A kneeling support worn on the lower leg needs its outer side member, which lies on the floor as a runner and carries one side of a seat. Take the knee pivot's screw as datum, with distances along the floor toward the foot and up from the runner's centre line. M6 screws cross the member at 0/0, 120/0, 257/252 and 355/272 mm. Their saddles fit a 20 mm round; the last is hollowed to a 50 mm bend. The seat puts 600 N on the last two, downward, shared or all on one. The member must meet the floor at 350 mm or beyond, and nothing may pass 520 mm. Two strap hooks sit at 52/0 and 331/268 mm, each located by a 5 mm stud from the outer side, turned toward its strap, the first 8 degrees up and the second 12 degrees down, and must roll 8 degrees each way. The bender holds one radius. 6,000 a year.

The seat hangs over the floor like the upper arm of a C, so bending decides the section. I use 20 × 3 mm tube in 6061-T6, bent soft and then aged.

- **Path:** a 465 mm runner leg, then 131, 165 and 150 mm corner to corner, with bends of 85, 31 and 76 degrees. All are in one plane at 50 mm radius, for one set-up. The runner stays straight to 399 mm.
- **Stress:** the middle bend lies 149 mm from the seat load's middle. 600 × 149 / 597 mm³ = 150 MPa. With all of it on the front seat screw the lever is 198 mm and the stress 199 MPa. The bend's curvature adds 15% at its inner wall, and direct compression 4 MPa: 233 MPa at worst, against a yield of 240, so there is little to spare.
- **Screw holes:** 6.6 mm, straight across the bend plane, where bending stress is least. The 3 mm wall takes the screws' clamp without sleeves.
- **Stud holes:** 8 mm, through the outer wall only. The 5 mm stud has 1.5 mm each way, which at 10 mm radius is 8.6 degrees of roll.

The ends run 20 mm past the first and third screws.

The model, in CadQuery:

```python
"""Hook tube. The origin is the knee pivot's screw, on the tube's centre line; toward the foot is -Z, up from the floor is -X, and the outer side is -Y."""

import math
import cadquery as cq

TUBE_D = 20
TUBE_WALL = 3  # for the middle bend, 150 from the seat's load, and to bear the screws without sleeves
TUBE_LEGS = (465, 131, 165, 150)  # corner to corner: runner, lower post, upper post, seat rail
TUBE_BENDS = (85, 31, 76)
TUBE_BEND_R = 50
END_TO_HOLE = 20
KNEE_PITCH = 120  # pivot to cross bar
SEAT_PITCH = 100
CALF_DROP = 52  # pivot to calf hook
ANKLE_DROP = 76  # third screw to ankle hook, along the seat rail
CLEAR_HOLE = 6.6  # for the M6 screws
PLATE_HIGH = 12.6  # over the tube's centre
PLATE_TOE_IN = 19  # off its strap, whose pull then runs through the tube's centre
TONGUE_R = 11.7
STUD_AT = 20
STUD_HOLE = 8
CALF_STRAP = dict(slant=13, hook_aim=9)  # aims: toward the leg
ANKLE_STRAP = dict(slant=-9, hook_aim=13)  # over the seat's edges, which set its aims


def sin(degrees):
    return math.sin(math.radians(degrees))


def cos(degrees):
    return math.cos(math.radians(degrees))


def tan(degrees):
    return math.tan(math.radians(degrees))


TUBE_SETBACKS = [0, *(TUBE_BEND_R * tan(angle / 2) for angle in TUBE_BENDS), 0]
TUBE_STRAIGHTS = [leg - TUBE_SETBACKS[k] - TUBE_SETBACKS[k + 1] for k, leg in enumerate(TUBE_LEGS)]
TUBE_CORNERS = [cq.Vector(0, 0, END_TO_HOLE)]
for k, leg in enumerate(TUBE_LEGS):
    TUBE_CORNERS.append(TUBE_CORNERS[-1] - cq.Vector(sin(sum(TUBE_BENDS[:k])), 0, cos(sum(TUBE_BENDS[:k]))) * leg)
RAIL_END = cq.Location(TUBE_CORNERS[-1].toTuple(), (0, sum(TUBE_BENDS) - 180, 0))
SEAT = RAIL_END * cq.Location((0, 0, -END_TO_HOLE), (0, 90, 0))
SEAT_BEND = TUBE_STRAIGHTS[-1] - END_TO_HOLE  # from the third screw to the last bend; the last screw stands just inside that bend
SEAT_TURN = math.degrees(math.asin((SEAT_PITCH - SEAT_BEND) / TUBE_BEND_R))
SEAT_SCREWS = [(0, 0, 0), (SEAT_PITCH, 0, TUBE_BEND_R * (1 - cos(SEAT_TURN)))]
PIVOT, BAR = (0, 0, 0), (0, 0, -KNEE_PITCH)
SCREWED = [PIVOT, BAR, *((SEAT * cq.Location(screw)).toTuple()[0] for screw in SEAT_SCREWS)]
STRAPS = [
    (cq.Location((0, 0, -CALF_DROP), (0, 180, 0)), CALF_STRAP),
    (RAIL_END * cq.Location((0, 0, -END_TO_HOLE - ANKLE_DROP)), ANKLE_STRAP),
]  # z along the tube
OUTER = -1


def outward(side, y):
    """A place y from the middle on that side, with its z pointing away from the leg."""
    return cq.Location((0, side * y, 0), (-side * 90, 0, 0))


def curl(angle, inside=0):
    """On the hook: that far round the tongue's back, or inside it, with z pointing away from the tube."""
    return cq.Location((0, 0, -TONGUE_R), (0, -angle, 0)) * cq.Location((0, 0, TONGUE_R - inside))


STUD = curl(STUD_AT)


def slanted(sizes):
    return cq.Location((0, 0, 0), (0, sizes["slant"], 0))


def hook_at(sizes):
    aim = cq.Location((0, 0, 0), (0, 0, sizes["hook_aim"] + PLATE_TOE_IN))
    return slanted(sizes) * aim * outward(OUTER, PLATE_HIGH)


STUD_HOLES = [place * hook_at(sizes) * STUD for place, sizes in STRAPS]


def side_tube():
    path = cq.Wire.makePolygon(TUBE_CORNERS).fillet(TUBE_BEND_R)
    screw_holes = (
        cq.Workplane("XZ")
        .pushPoints([(x, z) for x, _, z in SCREWED])
        .circle(CLEAR_HOLE / 2)
        .extrude(TUBE_D, both=True)
    )
    return (
        cq.Workplane("XY", origin=(0, 0, END_TO_HOLE))
        .circle(TUBE_D / 2)
        .circle(TUBE_D / 2 - TUBE_WALL)
        .sweep(path)
        .cut(screw_holes)
    )


tube = side_tube()
for place in STUD_HOLES:  # under the hooks
    tube = tube.cut(cq.Workplane(cq.Plane(place)).circle(STUD_HOLE / 2).extrude(-TUBE_D / 2))

result = tube
```
